Needed: 30,000 small pinions a year for the second reduction of a hobby servo. Measure heights in mm from the bush face that the pinion stands on.

- It runs on a hardened 2.0 mm pin, greased, at up to 4,000 rpm.
- It turns with an aluminium wheel that lies from 0.1 to 1.0 and drives it. The wheel's hole can be shaped to suit.
- It drives a 44-tooth wheel, module 0.3, 20°, shift -0.45, from 1.3 to 2.4, whose axis is 8.25 away.
- Another gear stands on its top face, at 2.7.
- On the opposite side, 10.25 away, a wheel of radius 8.18 begins at height 2.7 and must not be touched.
- Torque 0.039 N m at stall, both ways.
- Bores cannot be honed after hardening.

Centres of 8.25 with a 44-tooth wheel give 11 teeth. The shift of +0.45 matches the wheel and clears the 0.36 below which 11 teeth would be undercut. It also thickens the metal over the pin: 0.395 mm between root and bore, where unshifted teeth would leave 0.26. With so thin a wall and this speed I choose 42CrMo4, hobbed and hardened.

The lowest 1.0 mm is a stub, its teeth turned down to 3.3 mm. It presses into a notched hole in the wheel, so the teeth carry the torque. A taper at its end starts it straight.

The tip radius is 2.085, and the neighbouring wheel leaves only 2.07 in plan. A 0.3 mm chamfer at the top keeps the two apart and still leaves full teeth up to 2.4, the top of the driven wheel. The bore is 2.03, reamed before hardening with play for its movement.

CAD program (FreeCAD, mm):

```python
"""First pinion. Its wide chamfer clears the output wheel."""

import math
import FreeCAD as App
import Part
from FreeCAD import Vector

LEAD_IN = 0.3


class Teeth:
    """Involute spur teeth, and the levels between which they stand in the servo, above its floor. The bush face is at 18.7 there, and at z = 0 in the finished part."""

    def __init__(self, module, count, shift, backlash, z0, z1, pressure_angle=20, addendum=1):
        self.module = module
        self.count = count
        self.shift = shift
        self.backlash = backlash
        self.z0 = z0
        self.z1 = z1
        self.pressure_angle = pressure_angle
        self.addendum = addendum

    @property
    def pitch_r(self):
        return self.module * self.count / 2

    @property
    def tip_r(self):
        return self.pitch_r + self.module * (self.addendum + self.shift)

    @property
    def root_r(self):
        return self.pitch_r - self.module * (1.25 - self.shift)

    @property
    def width(self):
        return self.z1 - self.z0


LIGHT_SHIFT = 0.45
COAT_GROWTH = 0.025
LIGHT_BACKLASH = 0.05
FIRST_WHEEL = Teeth(0.3, 42, -LIGHT_SHIFT, COAT_GROWTH + LIGHT_BACKLASH, 18.8, 19.7)
FIRST_PINION = Teeth(0.3, 11, LIGHT_SHIFT, 0, FIRST_WHEEL.z1, 21.4)
STUB_PROUD = 0.1
STUB_LEAD = 0.2
CENTRE_PIN_D = 2.0
PIN_PLAY = 0.03


def section(*points):
    """Half a section, as (radius, z), to revolve about Z."""
    corners = [Vector(r, 0, z) for r, z in points]
    return Part.Face(Part.makePolygon(corners + corners[:1]))


def polar(radius, angle):
    return Vector(radius * math.cos(angle), radius * math.sin(angle), 0)


def half_tooth(teeth, radius):
    """Half the angle that a tooth covers at that radius."""
    pressure = math.radians(teeth.pressure_angle)
    thickness = teeth.module * (math.pi / 2 + 2 * teeth.shift * math.tan(pressure)) - teeth.backlash
    there = math.acos(min(1.0, teeth.pitch_r * math.cos(pressure) / radius))
    return thickness / (2 * teeth.pitch_r) + math.tan(pressure) - pressure - math.tan(there) + there


def tooth_gaps(teeth, z, turn=0):
    """The gaps between the teeth at level z; the first tooth lies at the angle turn from +X. Wheels have round roots."""
    base_r = teeth.pitch_r * math.cos(math.radians(teeth.pressure_angle))
    is_wheel = teeth.shift < 0
    foot_r = max(base_r, teeth.root_r + 0.4 * teeth.module) if is_wheel else base_r
    fillet_r = foot_r if is_wheel else teeth.root_r  # the hob rounds the pinions' roots too
    out_r = teeth.pitch_r + teeth.module * (1.2 + teeth.shift)
    mid_r = (foot_r + out_r) / 2

    def flank(radius, side):
        return polar(radius, side * (math.pi / teeth.count - half_tooth(teeth, radius)))

    outer = Vector(out_r + 2 * teeth.module, 0, 0)
    curves = [Part.Arc(flank(fillet_r, -1), Vector(teeth.root_r, 0, 0), flank(fillet_r, 1))]
    if foot_r > fillet_r:
        curves.append(Part.LineSegment(flank(fillet_r, 1), flank(foot_r, 1)))
    curves += [
        Part.Arc(flank(foot_r, 1), flank(mid_r, 1), flank(out_r, 1)),
        Part.LineSegment(flank(out_r, 1), outer),
        Part.LineSegment(outer, flank(out_r, -1)),
        Part.Arc(flank(out_r, -1), flank(mid_r, -1), flank(foot_r, -1)),
    ]
    if foot_r > fillet_r:
        curves.append(Part.LineSegment(flank(foot_r, -1), flank(fillet_r, -1)))
    gap = Part.Face(Part.Wire([curve.toShape() for curve in curves]))
    gap.translate(Vector(0, 0, z))
    return [gap.rotated(Vector(0, 0, 0), Vector(0, 0, 1), turn + (180 + 360 * i) / teeth.count)
            for i in range(teeth.count)]


FIRST_STUB = FIRST_WHEEL.width + STUB_PROUD
FIRST_BORE = CENTRE_PIN_D + PIN_PLAY
teeth = FIRST_PINION
stub = FIRST_STUB
bore_d = FIRST_BORE
end_chamfer = LEAD_IN

length, bore = stub + teeth.width, bore_d / 2
half = section((bore, 0), (teeth.pitch_r - STUB_LEAD, 0), (teeth.pitch_r, LEAD_IN), (teeth.pitch_r, stub), (teeth.tip_r, stub),
               (teeth.tip_r, length - end_chamfer), (teeth.tip_r - end_chamfer, length), (bore, length))
# start the turn in a gap, so that the seam splits no tooth
half.rotate(Vector(0, 0, 0), Vector(0, 0, 1), 180 / teeth.count)
gear = half.revolve(Vector(0, 0, 0), Vector(0, 0, 1), 360)
for gap in tooth_gaps(teeth, 0):
    gear = gear.cut(gap.extrude(Vector(0, 0, length)))

result = gear
Part.show(result)
```
